- Carries a robot's head on six push rods and lets its cables through.
- Datum: the middle of six ball centres, z up, face toward -y.
- Balls: 29.2 out and 7 to either side at bearings -30°, 90° and 210°. Each stands on a 4 mm foot, 6.5 inward of its centre, and is held by an M2 screw that reaches 4 mm past the foot. They must rest in place while being screwed on.
- Load: up to 45 N across each ball.
- The head's floor lies under seats at x ±32, y -8, z 11 and x ±24.5, y 20, z 15.5; 2.6 mm screws come from below.
- A circuit board rests at z 29 over the same four points, screwed from above.
- The ring also closes a slot 53.6 wide in the head's underside.
- Seventeen wires pass through and must be tied there.
- 10,000 a year.

Ball seats, head posts and board posts are in one PC-ABS moulding, so the head sits true to its rods. The ring has three flats, 22.7 mm from the axis. Behind them the wall is 4.2 mm thick, enough for a 4 mm brass insert. The six insert holes point in three directions; drilling them in a jig saves three slides in the mould.

A ball load of 45 N at 6.5 mm would wear a plastic thread, hence the inserts. A small saddle over each foot lets the head rest on the balls while the screws go in. The lower edge of each flat is bevelled 2.5 mm to clear the rods at full tilt.

Above, a collar 53 mm wide fills the head's slot with 0.3 mm of play. Four posts run from the head's floor to the board. A post in the bore takes the cable tie.

The part in CadQuery (millimetres):

```python
"""Neck ring."""

import math
import cadquery as cq

PLATE = 2  # inner mouldings
DRAFT = 1
FINE_DRAFT = 0.6  # ribs, bosses and bores
LEAD_IN = 0.4
PILOT = {2: 1.6, 2.6: 2.1}  # for thread-forming screws
BOSS = {2: 4.6, 2.6: 5.8}
PAIRS = (-30, 90, 210)
LEGS = [(pair, side) for pair in PAIRS for side in (-1, 1)]
UPPER_U = 29.2
UPPER_V = 7
BALL_FOOT = 4
UPPER_STAND = 6.5
BALL_LEAD_IN = 0.2
HEAD_SEAM_Y = -16.5
RING_R = 26.5
RING_BOTTOM = -6
RING_WALL = 4.2
COLLAR_Z = 6.6
COLLAR_TOP = 19
RING_FLAT, RING_BEVEL = UPPER_U - UPPER_STAND, 2.5
SADDLE, SADDLE_PLAY = (0.8, 6), 0.1  # the head rests on the feet of its balls while they are screwed on
TIE_POST, TIE_POST_Y, TIE_POST_TOP = (11, PLATE), 6, 3  # in the neck ring
NECK_SCREWS = [(s * x, y, z) for x, y, z in ((32, -8, 11), (24.5, 20, 15.5)) for s in (-1, 1)]  # x, y, height of the seat
CONTROLLER_Z = 29
X = cq.Vector(1, 0, 0)
Z = cq.Vector(0, 0, 1)


def tan(degrees):
    return math.tan(math.radians(degrees))


def neck(pair, u, v, z=0):
    """A point in the frame of one pair of legs."""
    c, s = math.cos(math.radians(pair)), math.sin(math.radians(pair))
    return cq.Vector(u * c - v * s, u * s + v * c, z)


def peg(at, way, long, d, draft=0.0):
    """A round boss or core that starts with diameter d, and widens by its draft."""
    if draft:
        solid = cq.Solid.makeCone(d / 2, d / 2 + long * tan(draft), long, cq.Vector(at), way)
    else:
        solid = cq.Solid.makeCylinder(d / 2, long, cq.Vector(at), way)
    return cq.Workplane(obj=solid)


def pilot(at, way, deep, d):
    """A hole for a thread-forming screw, with draft and a lead-in at its mouth."""
    return peg(at, way, deep, d, -FINE_DRAFT).union(peg(at, way, LEAD_IN, d + 2 * LEAD_IN, -45))


def slab(at, way, long, size, draft, across=X):
    """A rectangle, drawn out along way; it widens by its draft."""
    grow = 2 * long * tan(draft)
    return (
        cq.Workplane(cq.Plane(at, across, way))
        .rect(size[0], size[1])
        .workplane(offset=long)
        .rect(size[0] + grow, size[1] + grow)
        .loft(ruled=True)
    )


def collar_outline(r):
    return (
        cq.Sketch()
        .rect(2 * r, 2 * r)
        .vertices("<Y")
        .fillet(r + HEAD_SEAM_Y)
        .reset()
        .vertices(">Y")
        .fillet(r - 0.5)
        .reset()
    )


def collar(play, low, high, draft):
    """The top of the neck ring, which closes the slot in the underside of the head."""
    r = RING_R + play
    top = collar_outline(r + (high - low) * tan(draft)).moved(cq.Location((0, 0, high - low)))
    return cq.Workplane("XY", origin=(0, 0, low)).placeSketch(collar_outline(r), top).loft(ruled=True)


def neck_ring_bore():
    """The way for the cables, with a flat behind each pair of balls."""
    high, flat = COLLAR_Z + PLATE - RING_BOTTOM, RING_FLAT - RING_WALL
    bore = peg((0, 0, RING_BOTTOM), Z, high, 2 * (RING_R - 2.6), DRAFT)
    for pair in PAIRS:
        bore = bore.cut(slab(neck(pair, flat + 10, 0, RING_BOTTOM), Z, high, (20, 40), -FINE_DRAFT, neck(pair, 1, 0)))
    return bore


ring = peg((0, 0, COLLAR_Z), -Z, COLLAR_Z - RING_BOTTOM, 2 * RING_R - 0.2, -FINE_DRAFT)
for pair in PAIRS:
    out, middle = neck(pair, 1, 0), RING_FLAT + 10
    ring = (
        ring.cut(slab(neck(pair, middle, 0), Z, COLLAR_Z, (20, 40), -FINE_DRAFT, out))
        .cut(slab(neck(pair, middle, 0), -Z, -RING_BOTTOM, (20, 40), FINE_DRAFT, out))
        .cut(slab(neck(pair, middle, 0, RING_BOTTOM + RING_BEVEL), -Z, RING_BEVEL, (20, 40), 45, out))  # clears the rods at full tilt
    )

for pair, side in LEGS:
    foot, out = neck(pair, RING_FLAT, side * UPPER_V), neck(pair, 1, 0)
    saddle = slab(foot, Z, COLLAR_Z, (2 * SADDLE[0], SADDLE[1]), FINE_DRAFT, out)
    ring = ring.union(saddle.cut(peg(foot, out, 2 * SADDLE[0], BALL_FOOT + SADDLE_PLAY)))

ring = ring.union(collar(0, COLLAR_Z, COLLAR_TOP, FINE_DRAFT))

for x, y, z in NECK_SCREWS:  # posts between the head's floor and the controller
    at = cq.Vector(x, y, COLLAR_TOP)
    inward = -cq.Vector(x, max(y, 0), 0).normalized()
    ring = (
        ring.union(peg(at, Z, CONTROLLER_Z - COLLAR_TOP, BOSS[2.6] + 0.4, -FINE_DRAFT))
        .union(peg(at, -Z, COLLAR_TOP - z, BOSS[2.6] + 0.4, -FINE_DRAFT))
        .union(slab(at + inward * 3.5, -Z, COLLAR_TOP - max(z, 14), (5, 4), -FINE_DRAFT, inward))
    )

ring = ring.cut(collar(-PLATE, COLLAR_Z + PLATE, COLLAR_TOP, DRAFT)).cut(neck_ring_bore())

tongue = RING_FLAT - RING_WALL + 1 - TIE_POST_Y
ring = ring.union(
    slab((0, TIE_POST_Y + tongue / 2, RING_BOTTOM), Z, PLATE, (TIE_POST[0] - 1, tongue), -DRAFT)
).union(slab((0, TIE_POST_Y, RING_BOTTOM), Z, TIE_POST_TOP - RING_BOTTOM, TIE_POST, -FINE_DRAFT))

for x, y, z in NECK_SCREWS:
    ring = ring.cut(pilot((x, y, z), Z, COLLAR_TOP - z, PILOT[2.6])).cut(
        pilot((x, y, CONTROLLER_Z), -Z, CONTROLLER_Z - COLLAR_TOP, PILOT[2.6])
    )

for pair, side in LEGS:
    out = neck(pair, 1, 0)
    ring = ring.cut(
        peg(neck(pair, UPPER_U, side * UPPER_V), -out, UPPER_U - RING_FLAT + RING_WALL + 2, 3)  # for M2 inserts
    ).cut(peg(neck(pair, RING_FLAT - BALL_LEAD_IN, side * UPPER_V), out, 2 * BALL_LEAD_IN, 3, 45))

result = ring
```
